On top of a table tennis robot a servo turns the throwing head from side to side. This part covers the drive and carries the servo. Datum: the pan axis, x = y = 0, y backward; heights are from the deck below.

- Deck: 64 wide from y = 6 to its rear edge at y = 92. Ahead of that a nose, 43 wide and narrowing to 20, reaches y = −13. The head's bracket turns below the nose, its top at height −3.3. Beside the deck, screw bosses for 2.9 mm tapping screws face outward at x = ±33.7, y = 22 and 76, height 6.7.
- Servo, shaft down at y = 31.9: the upper face of its ears at height 20.7, case up to 47.4. Holes at x = ±5, y = 17.2 and 66.7, for 3.5 mm tapping screws from below. Torque 1 N m.
- The head tilts up in front. Stay behind a plane through y = −21.3 at height 3.7 and y = 1.7 at height 50.7.
- The gears reach forward to y = −7.5.
- Indoors, visible; 4,000 a year.

I make cover and servo mount one ABS moulding, open at the bottom, so the drive is built upside down in it and lowered onto the deck as a unit.

The hood is 72 wide and runs from y = −18 to 96, with 2 mm walls. It reaches 2.3 below the deck's top, which closes the joint at the sides and the rear and clears the head's bracket by 1. In front the cover stays open below, on both sides of the deck's nose. The roof's inside is at 48.7, 1.3 above the servo. The front leans back from height 3.7 to the top, parallel to the head's limit and 3 mm behind it.

Four bosses hang 28 mm from the roof to the servo's ears. The pinion's pitch radius is 10.6 mm, so a servo torque of 1 N m pushes the servo sideways with 94 N at y = 21.3, where the gears mesh. The two front bosses take 43 N each, which on a plain boss means about 28 MPa at the root. ABS yields at about 40 MPa, which leaves a plain boss too little in hand for a load that reverses as the head turns to and fro. So each front boss has a gusset outward along x, 1.2 thick and 10 wide at the roof and running out 24 mm below it. The highest stress is then about 17 MPa, about halfway down the gusset and under half the yield.

The side walls have 1.5 degrees of draft, so each of the four side screws gets a small upright pad to seat its head squarely. Slides in the mould form these pads and their holes.

CAD program (FreeCAD, mm):

```python
"""Top cover. x and y are the brief's; the deck's top, its zero for heights, is at z = 496.3."""

import math
import FreeCAD as App
import Part
from FreeCAD import Vector

FINE_DRAFT = 0.6  # ribs, bosses and bores
CORNER, ROOT = 0.5, 0.25  # inside radii as parts of the wall: between walls, and at ribs and bosses
CLEAR_D = 3.2  # for 2.9 tapping screws
BIG_BOSS_D = 7
BIG_PILOT_D = 2.8
SHELL_WALL = 2
GUIDE_HALF = 32
HOOD_HALF, HOOD_LOW = 36, 494
HOOD_FRONT, HOOD_REAR, HOOD_TOP, HOOD_DRAFT = -18, 96, 547, 1.5
HOOD_BROW, HOOD_RIDGE = 500, 5  # its front slopes back between these, clear of the head at full pitch
HOOD_SCREWS, HOOD_SCREW_Z = (22, 76), 503
PAN_MODULE, SECTOR_TEETH, PAN_PINION_TEETH = 1.25, 34, 17
SERVO_Z = 517
SERVO_Y = PAN_MODULE * (SECTOR_TEETH + PAN_PINION_TEETH) / 2
SERVO_HOLES = [(x, y) for x in (-34.85, 14.65) for y in (-5, 5)]  # standard servo, 49.5 x 10
GUSSET_T, GUSSET_REACH, GUSSET_L, GUSSET_END = 1.2, 13.8, 24, 2  # reach from the boss's axis, 10 beyond its root; height of the upright end
SIDES = (1, -1)


def tan(angle):
    return math.tan(math.radians(angle))


def rectangle(x0, x1, y0, y1, z, radius=0):
    """A closed wire at height z, with rounded corners if there is a radius."""
    if not radius:
        return Part.makePolygon([Vector(x0, y0, z), Vector(x1, y0, z), Vector(x1, y1, z), Vector(x0, y1, z), Vector(x0, y0, z)])
    corners = [
        (x1 - radius, y0 + radius, 270),
        (x1 - radius, y1 - radius, 0),
        (x0 + radius, y1 - radius, 90),
        (x0 + radius, y0 + radius, 180),
    ]
    arcs = [Part.makeCircle(radius, Vector(x, y, z), Vector(0, 0, 1), start, start + 90) for x, y, start in corners]
    edges = []
    for arc, following in zip(arcs, arcs[1:] + arcs[:1]):
        edges += [arc, Part.makeLine(arc.valueAt(arc.LastParameter), following.valueAt(following.FirstParameter))]
    return Part.Wire(edges)


def drawn(x0, x1, y0, y1, z0, z1, draft, radius=0):
    """The solid of a rectangle that lies at z0 and narrows by the draft on its way to z1."""
    step = abs(z1 - z0) * tan(draft)
    start = rectangle(x0, x1, y0, y1, z0, radius)
    end = rectangle(x0 + step, x1 - step, y0 + step, y1 - step, z1, radius - step if radius else 0)
    return Part.makeLoft([start, end], True, True)


def behind(point, normal):
    """A large block behind the plane through a point, to cut with."""
    block = Part.makeBox(200, 200, 200, Vector(-100, -100, -200))
    block.Placement = App.Placement(point, App.Rotation(Vector(0, 0, 1), normal))
    return block


def brow(inset=0):
    """A point on the sloping front, and its normal into the hood."""
    normal = Vector(0, HOOD_TOP - HOOD_BROW, HOOD_FRONT - HOOD_RIDGE)
    normal.normalize()
    return Vector(0, HOOD_FRONT, HOOD_BROW) + normal * inset, normal


def hood_body(inset=0):
    top = HOOD_TOP - inset
    body = drawn(inset - HOOD_HALF, HOOD_HALF - inset, HOOD_FRONT + inset, HOOD_REAR - inset, HOOD_LOW, top, HOOD_DRAFT, 7 - inset)
    body = body.cut(behind(*brow(inset)))
    return body.makeFillet(4.5 - inset, [e for e in body.Edges if abs(e.CenterOfMass.z - top) < 0.01])


def gusset(x, y):
    """Stiffens a front servo boss against the sideways push of the gears; it starts inside the boss, clear of its core."""
    way, roof = math.copysign(1, x), HOOD_TOP - SHELL_WALL
    x0, x1 = sorted((x + way * 2.5, x + way * GUSSET_REACH))
    web = drawn(x0, x1, y - GUSSET_T / 2, y + GUSSET_T / 2, roof + 1, SERVO_Z, FINE_DRAFT)
    slant = Vector(way * (GUSSET_END - GUSSET_L), 0, GUSSET_REACH - BIG_BOSS_D / 2)
    return web.cut(behind(Vector(x + way * GUSSET_REACH, y, roof - GUSSET_END), slant))


SERVO_SCREWS = [(y, SERVO_Y - x) for x, y in SERVO_HOLES]

cover = hood_body()
pads, screw_holes = [], []
for side in SIDES:
    for y in HOOD_SCREWS:
        out = Vector(side, 0, 0)
        pads.append(Part.makeCylinder(4, 1, Vector(side * (HOOD_HALF - 1), y, HOOD_SCREW_Z), out))
        screw_holes.append(Part.makeCylinder(CLEAR_D / 2, HOOD_HALF - GUIDE_HALF, Vector(side * GUIDE_HALF, y, HOOD_SCREW_Z), out))
cover = cover.fuse(pads).removeSplitter()
cover = cover.cut(screw_holes)
cover = cover.cut(hood_body(SHELL_WALL)).removeSplitter()

# the inside edges of the sloping front
point, normal = brow(SHELL_WALL)
front_edges = [
    e for e in cover.Edges
    if abs((e.CenterOfMass - point).dot(normal)) < 0.01 and e.CenterOfMass.y < HOOD_RIDGE
]
cover = cover.makeFillet(CORNER * SHELL_WALL, front_edges)

# screw bosses
roof = HOOD_TOP - SHELL_WALL
length = roof - SERVO_Z
widening = length * tan(FINE_DRAFT)
bosses = [
    Part.makeCone(BIG_BOSS_D / 2 + widening, BIG_BOSS_D / 2, length, Vector(x, y, roof), Vector(0, 0, -1))
    for x, y in SERVO_SCREWS
]
cover = cover.fuse(bosses).removeSplitter()
for x, y in SERVO_SCREWS[2:]:  # the front pair
    cover = cover.fuse(gusset(x, y)).removeSplitter()

# the roots of the bosses and gussets, within the flat of the roof
low_y = min(y for x, y in SERVO_SCREWS) - BIG_BOSS_D
high_y = max(y for x, y in SERVO_SCREWS) + BIG_BOSS_D
roots = [
    e for e in cover.Edges
    if all(abs(v.Z - roof) < 0.01 for v in e.Vertexes)
    and abs(e.CenterOfMass.x) < 5 + GUSSET_REACH + 1
    and low_y < e.CenterOfMass.y < high_y
]
cover = cover.makeFillet(ROOT * SHELL_WALL, roots)

# cored holes for tapping screws, BIG_PILOT_D across at the mouth
pilots = [
    Part.makeCone(BIG_PILOT_D / 2, BIG_PILOT_D / 2 - widening, length, Vector(x, y, SERVO_Z))
    for x, y in SERVO_SCREWS
]
cover = cover.cut(pilots)

result = cover.removeSplitter()
Part.show(result)
```
